At the back of a fan-cooled power unit, warm air leaves above the connector. Design the piece that closes this opening to radio noise and still lets 5 l/s out.

Take the middle of the case's lower front edge as datum, x right, y rearward, z up. The side walls' inner faces are x ±35.75, the roof's underside is z 39 with 1 mm inside bend radii, and the case ends at y 515. The connector's top is at z 15.2; air may also pass directly above it. On the right, two 2.5 mm rivets come through the cover at y 509, z 25 and 34.5. On the left, an M3 screw comes through the 1 mm base wall at y 509, z 34, when the case is closed. The fan's blade ring has 750 mm² of area. No load beyond handling. Yearly need: 100,000.

A 1 mm galvanised strip bent into a shallow U does the job: the face closes the opening, and two 12 mm flanges lie against the side walls. It comes finished from a progressive die.

The face spans z 20.5 to 38. Its top edge stays below the roof's bends, and its lower edge leaves a 5.3 mm slot above the connector. Thirteen by three square vents of 4 mm on a 5 mm pitch give about 610 mm²; the slot adds about 380 mm². Together they exceed the fan's blade ring. The webs between vents are 1 mm, one sheet thickness, which the punches need, so the vents are pierced at two stations.

The right flange has two 2.7 mm holes, with play because the rivets go through two bent pieces. The left flange has a drawn, tapped collar with 2.1 mm of thread, so the closing screw needs no nut.

The part in FreeCAD (millimetres):

```python
"""Rear grille."""

import FreeCAD as App
import Part
from FreeCAD import Vector

W, H, L = 73.5, 40, 515
T, R = 1, 1  # sheet, inside bend radius
IN, BEND = W / 2 - T, R + T
FLANGE = 12
M3 = 3
COLLAR_H = 1.1
RIVET_D = 2.5
PAIR_PLAY = 0.2  # rivets that go in as a pair through bent pieces, whose holes scatter
GRILLE_Y, GRILLE_RIVET_ZS = 509, (25, 34.5)
GRILLE_Z = (20.5, H - BEND)
VENT, VENT_PITCH, VENT_COUNT = 4, 5, (13, 3)

GRILLE_SCREW = (GRILLE_Y, 34)
GRILLE_RIVETS = [(GRILLE_Y, z) for z in GRILLE_RIVET_ZS]

X = Vector(1, 0, 0)


def bent_block(half_width, depth, radius):
    """Block from the flange ends towards the rear, its two rear corners rounded."""
    y = L - FLANGE
    block = Part.makeBox(
        2 * half_width, depth, GRILLE_Z[1] - GRILLE_Z[0], Vector(-half_width, y, GRILLE_Z[0])
    )
    corners = [
        e
        for e in block.Edges
        if abs(e.tangentAt(e.FirstParameter).z) > 0.5 and e.CenterOfMass.y > y + depth / 2
    ]
    return block.makeFillet(radius, corners)


grille = bent_block(IN, FLANGE, BEND).cut(bent_block(IN - T, FLANGE - T, R))

vent = Part.makeBox(VENT, T, VENT, Vector(-VENT / 2, L - T, sum(GRILLE_Z) / 2 - VENT / 2))
vent = vent.makeFillet(
    0.6, [e for e in vent.Edges if abs(e.tangentAt(e.FirstParameter).y) > 0.5]
)
columns, rows = VENT_COUNT
vents = [
    vent.translated(
        Vector((i - (columns - 1) / 2) * VENT_PITCH, 0, (j - (rows - 1) / 2) * VENT_PITCH)
    )
    for i in range(columns)
    for j in range(rows)
]
grille = grille.cut(vents)

rivet_holes = [
    Part.makeCylinder((RIVET_D + PAIR_PLAY) / 2, T, Vector(IN - T, y, z), X)
    for y, z in GRILLE_RIVETS
]
grille = grille.cut(rivet_holes)

# Tapped M3 collar, drawn from the sheet under the screw
collar = Part.makeCylinder((M3 + T) / 2, COLLAR_H, Vector(-IN + T, *GRILLE_SCREW), X)
collar_hole = Part.makeCylinder(M3 / 2, COLLAR_H + T, Vector(-IN, *GRILLE_SCREW), X)
grille = grille.fuse(collar).cut(collar_hole).removeSplitter()

result = grille
Part.show(result)
```
